Design the swivelling body of a twin-wheel castor for a camera pedestal; we need 450 a year. Heights are from the floor. The body turns on a fixed vertical stem of 25 mm, through two ball bearings 25 × 37 × 7 mm. The upper bearing's top face is at 102 mm, under a collar of the stem, and the lower one's bottom face is at 36 mm, on a circlip.

A 12 mm axle lies 67 mm behind the swivel axis at 55 mm height. It carries a 110 mm wheel on each side, and the wheels' inner faces are 47 mm apart. A levelling foot below the stem can rise to 31.5 mm.

At rest the castor carries 304 N; take 600 N for bumps. When the pedestal stands on its feet, the castor hangs from the stem. It is used indoors and gets kicked.

Two loads fix the inside: the pedestal presses down through the upper bearing, and the hanging castor pulls on the lower one. One shoulder between the bearings serves both. The 37 mm seats enter from top and bottom, and a 34 mm bore between them leaves a 1.5 mm ledge for each outer ring.

With 600 N at 67 mm trail and the bearings' middles 59 mm apart, each takes 600 × 67 / 59 = 680 N sideways. Both seats are cut in one set-up so that they line up, the lower one by a T-slot cutter through the bore.

The body is milled from 6061 plate and tumbled. It is 46 mm wide, which leaves 0.5 mm to each wheel and 4.5 mm of wall beside the bearings. Its underside at 32 mm just clears the raised foot. The axle's hole runs the full width, so 600 N presses it with only 600 / (12 × 46) = 1.1 MPa. Large radii and 8 mm bevels take the kicks.

The part in build123d (millimetres):

```python
"""Castor body. The shoulder between its bearings carries the pedestal, and holds the castor on its stem when the wheels are off the floor."""

from build123d import *

BEARINGS = {6801: (12, 21, 5, 14.9), 6803: (17, 26, 5, 19.9), 6804: (20, 32, 7, 23.8), 6805: (25, 37, 7, 28.8), 7202: (15, 35, 11, 22.7)}  # bore, outside, width, inner ring
PRESS = 0.01
WHEEL_D = 110
TRAIL = 67
AXLE_D = 12
CASTOR_W, CASTOR_LOW, CASTOR_HIGH, CASTOR_BEVEL, CASTOR_LIP = 46, 32, 102, 8, 4
BELOW = (Align.CENTER, Align.CENTER, Align.MAX)
FLIP = Rot(180, 0, 0)
FRONTWARD = Rot(90, 0, 0)


def outline(points, plane=Plane.XY):
    """A closed sketch through (x, y) or (x, y, corner radius)."""
    with BuildSketch(plane) as shape:
        Polygon(*[p[:2] for p in points], align=None)
        for x, y, radius in [p for p in points if len(p) > 2]:
            fillet(shape.vertices().sort_by_distance((x, y, 0))[0], radius)
    return shape.sketch


def drilled(diameter, depth):
    Cylinder(diameter / 2, depth, align=BELOW, mode=Mode.SUBTRACT)


half, axle, (_, outside, width, _) = CASTOR_W / 2, WHEEL_D / 2, BEARINGS[6805]
with BuildPart() as body:
    extrude(outline([(-half - 1, CASTOR_LOW), (half + 1, CASTOR_LOW, 10), (TRAIL + 16, axle - 14, 14), (TRAIL + 16, axle + 14, 14), (half + 14, CASTOR_HIGH, 10), (-half - 1, CASTOR_HIGH)], Plane.XZ), half, both=True)
    chamfer(body.edges().filter_by(Axis.Z).group_by(Axis.X)[0], CASTOR_BEVEL)
    with Locations((0, 0, CASTOR_HIGH)):
        drilled(outside - PRESS, width)
        drilled(outside - 3, CASTOR_HIGH - CASTOR_LOW)
    with Locations(Pos(0, 0, CASTOR_LOW) * FLIP):  # the lower bearing's seat
        drilled(outside - PRESS, CASTOR_LIP + width)
    with Locations(Pos(TRAIL, -half, axle) * FRONTWARD):
        drilled(AXLE_D, CASTOR_W)

result = body.part
```
